300 a year of a rib for the centre wing of a VTOL drone. It stands fore and aft at y = 260, between two bonded skins, and ties them to the spar.

Datum: x forward from midway between the front and rear lift rotors, y to the left from the aircraft's middle, z up from the boom axis.
- The section runs from x = 216 to -178. The skins' inner faces are at about z = 26 and -30 at x = 157, 26 and -30 at x = 39, and 1.5 and -27 at x = -99. Take the exact curves from the skins.
- A 28 mm spar sleeve is bonded through at x 45, z 6.
- Cable bundles with their plugs need 18 mm holes at x 83 and x 7, z -2.
- A 3 mm rib meets it square at x -87, with a tab 12 mm high centred at z -8. In a drifting landing it pushes up or down with up to 350 N.
- Keep it light; damp air.

This is a flat shear web with holes, so I cut it by laser from 3 mm birch plywood, which is light and bonds well on its edges once the laser's char is sanded off. Against damp air it is varnished, with the edges to be bonded masked. The outline stops 0.15 mm short of both skins for glue, and short of the solid seams at the leading and trailing edges.

The spar hole is 28.1 mm. The slot for the landing rib's tab is 3.15 x 12.2 mm, so that it slips in and locates itself.

Two windows with large corner radii take out weight, both ahead of the front cable hole, with an 8 mm post between them. Webs of about 7 mm stay above and below each.

Between the rear cable hole and the landing rib the web stays whole. A third window there would save about 2 g, but its two 7 x 3 mm webs under 350 N would see 8 MPa, close to what birch plywood takes in shear. They would also bend: over the 26 mm between the corner radii each would carry 175 N on a lever of 13 mm, which makes 93 MPa in a 7 x 3 mm section, about twice what birch plywood takes. The bonded skins would share that load, but can't be relied on for so much.

The full web there, 32 mm deep at the landing rib and 50 mm at the cable hole's edge, sees at most 4 MPa in shear and 24 MPa in bending. The rib still needs a test at 350 N.

The part in FreeCAD (millimetres):

```python
"""Root rib. x and z are the brief's; the middle of its thickness, at y = 260 in the aircraft, is y = 0 here."""

import math
import FreeCAD as App
import Part
from FreeCAD import Vector

HALF_SPAN = 1500
STATIONS = (0.15, 0.45, 0.8)
WING_ROWS = [
    (0, 612, -98, -306, -36, 69, 94, 66, 74, 116, 89),
    (32, 594, -100, -301, -35, 72, 95, 64, 70, 114, 87),
    (62, 549, -93, -271, -28, 68, 89, 55, 67, 112, 82),
    (86, 487, -80, -250, -24, 63, 81, 45, 68, 103, 68),
    (106, 420, -65, -234, -23, 60, 73, 36, 62, 77, 47),
    (126, 353, -46, -219, -24, 55, 64, 30, 44, 44, 27),
    (152, 285, -25, -201, -25, 47, 52, 25, 33, 26, 15),
    (190, 237, -10, -184, -25, 39, 43, 23, 26, 18, 9),
    (250, 214, -6, -176, -24, 36, 41, 22, 22, 17, 7),
    (350, 207, -5, -178, -21, 34, 41, 22, 19, 17, 6),
    (502, 194, -2, -182, -15, 32, 42, 22, 18, 16, 5),
    (700, 166, 0, -193, -9, 27, 36, 17, 14, 12, 3),
    (900, 133, 6, -198, 3, 23, 30, 14, 11, 8, 2),
    (1100, 88, 15, -202, 15, 19, 24, 12, 8, 6, 2),
    (1280, 23, 26, -206, 26, 15, 19, 10, 6, 4, 2),
    (1390, -42, 34, -211, 33, 11, 14, 7, 5, 4, 2),
    (1450, -106, 37, -218, 37, 7, 9, 5, 4, 3, 2),
    (1482, -178, 48, -239, 48, 4, 5, 3, 3, 3, 2),
    (HALF_SPAN, -233, 64, -258, 64, 2, 2, 1, 2, 2, 1),
]
SKIN, EDGE, LAND = 1.25, 2, 3.5  # wall, trailing edge, and the bonded seam at the leading edge
BOND = 0.15
NACELLE_R = 31
NACELLE_FADE = 14
UPPER = 1
LOWER = -1
PLY = 3
SLOT = 3.15
ROOT_RIB_Y = 260
SPAR_X = 45
SPAR_Z = 6
SPAR_D = 28
FRONT_CABLE_X = 83
REAR_CABLE_X = 7
CABLE_Z = -2
CABLE_HOLE_D = 18
LEG_RIB_X = -87
LEG_RIB_TAB = (-8, 12)
FIT = 0.1


def halve(holds, low, high):
    """Where, between low and high, a condition stops holding."""
    for _ in range(26):
        middle = (low + high) / 2
        low, high = (middle, high) if holds(middle) else (low, middle)
    return middle


def steered(u):
    """The wing's section at row number u: the rows steer it as the points of a B-spline do, which keeps the skin fair."""
    rows = [(-WING_ROWS[1][0], *WING_ROWS[1][1:]), *WING_ROWS, [2 * a - b for a, b in zip(WING_ROWS[-1], WING_ROWS[-2])]]
    k = min(max(int(u), 0), len(rows) - 4)
    t = u - k
    weights = ((1 - t) ** 3, 3 * t**3 - 6 * t * t + 4, 3 * t * (1 + t - t * t) + 1, t**3)
    return [sum(w * v for w, v in zip(weights, column)) / 6 for column in zip(*rows[k : k + 4])]


known_rows = {}


def row_at(y):
    if y not in known_rows:
        known_rows[y] = steered(halve(lambda u: steered(u)[0] < abs(y), -0.5, len(WING_ROWS) - 0.5))[1:]
    return known_rows[y]


def skin_point(y, t):
    """The outside at y: t runs from -1, the trailing edge below, over 0, the leading edge, to 1 above."""
    x0, z0, x1, z1, *heights = row_at(y)
    s, form = 1 - math.cos(t * math.pi / 2), lambda s: math.sqrt(s) * (1 - s)
    full = sum(h / form(a) * math.prod((s - b) / (a - b) for b in STATIONS if b != a) for a, h in zip(STATIONS, heights[:3] if t > 0 else heights[3:]))
    nacelle = NACELLE_R * math.exp(-abs(y / (NACELLE_R + 3)) ** 2.6) * s**NACELLE_FADE
    return x0 + (x1 - x0) * s, z0 + (z1 - z0) * s + math.copysign(full * form(s) + EDGE / 2 * s + nacelle, t)


def under_skin(y, t, depth):
    """The point of the section at y that lies so deep under the outside."""
    x, z = skin_point(y, t)
    (xa, za), (xb, zb) = skin_point(y, t - 0.002), skin_point(y, t + 0.002)
    run = math.hypot(xb - xa, zb - za)
    nx, nz = (za - zb) / run, (xb - xa) / run
    (xa, za), (xb, zb) = skin_point(abs(y), t), skin_point(abs(y) + 0.1, t)
    depth *= math.hypot(1, ((xb - xa) * nx + (zb - za) * nz) / 0.1)
    return x + nx * depth, z + nz * depth


def skin_z(x, y, side, depth=0):
    """Height at x, y of the upper or lower skin, at that depth under its outside."""
    return under_skin(y, side * halve(lambda t: under_skin(y, side * t, depth)[0] > x, 0.01, 0.999), depth)[1]


def between_skins(y, xs, thick, gap=BOND):
    """The upper and the lower edge of a plate that stands at y between two skins."""
    edge = lambda x, side: side * min(side * skin_z(x, y + d, side, SKIN + gap) for d in (-thick / 2, thick / 2))
    return [[Vector(x, 0, edge(x, side)) for x in xs] for side in (UPPER, LOWER)]


def spread(start, stop, count=18):
    """Steps from start to stop, closer at both ends."""
    return [start + (stop - start) * (0.3 * k / count + 0.35 * (1 - math.cos(math.pi * k / count))) for k in range(count + 1)]


def spline(points):
    curve = Part.BSplineCurve()
    curve.interpolate(points)
    return curve.toShape()


def plate_face(top, bottom):
    front, back = [Part.makeLine(top[k], bottom[k]) for k in (0, -1)]
    return Part.Face(Part.Wire([spline(top), back, spline(bottom), front]))


def flat(face, thick):
    """A plate with half its thickness to each side of the face."""
    left = face.extrude(Vector(0, thick / 2, 0))
    right = face.extrude(Vector(0, -thick / 2, 0))
    return left.fuse(right).removeSplitter()


def rib_face(y, thick=PLY):
    faces = [row_at(y + d) for d in (-thick / 2, thick / 2)]
    front = min(row[0] for row in faces) - 2.5 * LAND
    back = max(row[2] for row in faces) + 6 * LAND
    return plate_face(*between_skins(y, spread(front, back), thick))


def block(x, z, length, height):
    """A cutter through the plate, centred on x, z."""
    return Part.makeBox(length, 2 * PLY, height, Vector(x - length / 2, -PLY, z - height / 2))


def lighten(y, spans, web=7):
    """Round-cornered windows between the x of each span, a web clear of both skins."""
    windows = []
    for x0, x1 in spans:
        levels = [[skin_z(x, y, side, SKIN) for x in (x0 + 4, x1 - 4)] for side in (UPPER, LOWER)]
        top, bottom = min(levels[0]) - web, max(levels[1]) + web
        window = block((x0 + x1) / 2, (top + bottom) / 2, x1 - x0, top - bottom)
        corners = [e for e in window.Edges if e.BoundBox.YLength > PLY]
        windows.append(window.makeFillet(min(x1 - x0, top - bottom, 24) * 0.45, corners))
    return windows


def holes(*spots):
    return [Part.makeCylinder(d / 2, 2 * PLY, Vector(x, -PLY, z), Vector(0, 1, 0)) for x, z, d in spots]


def slots(*spots):
    return [block(*spot) for spot in spots]


SPAR_HOLE = (SPAR_X, SPAR_Z, SPAR_D + FIT)
CABLE_HOLES = [(x, CABLE_Z, CABLE_HOLE_D) for x in (FRONT_CABLE_X, REAR_CABLE_X)]
LEG_RIB_SLOT = (LEG_RIB_X, LEG_RIB_TAB[0], SLOT, LEG_RIB_TAB[1] + 0.2)


def make_root_rib():
    plate = flat(rib_face(ROOT_RIB_Y), PLY)
    cutters = holes(SPAR_HOLE, *CABLE_HOLES)
    cutters += slots(LEG_RIB_SLOT)
    cutters += lighten(ROOT_RIB_Y, ((100, 140), (148, 186)))  # none aft of the spar, where the web carries the landing rib's load
    return plate.cut(cutters)


result = make_root_rib()
Part.show(result)
```
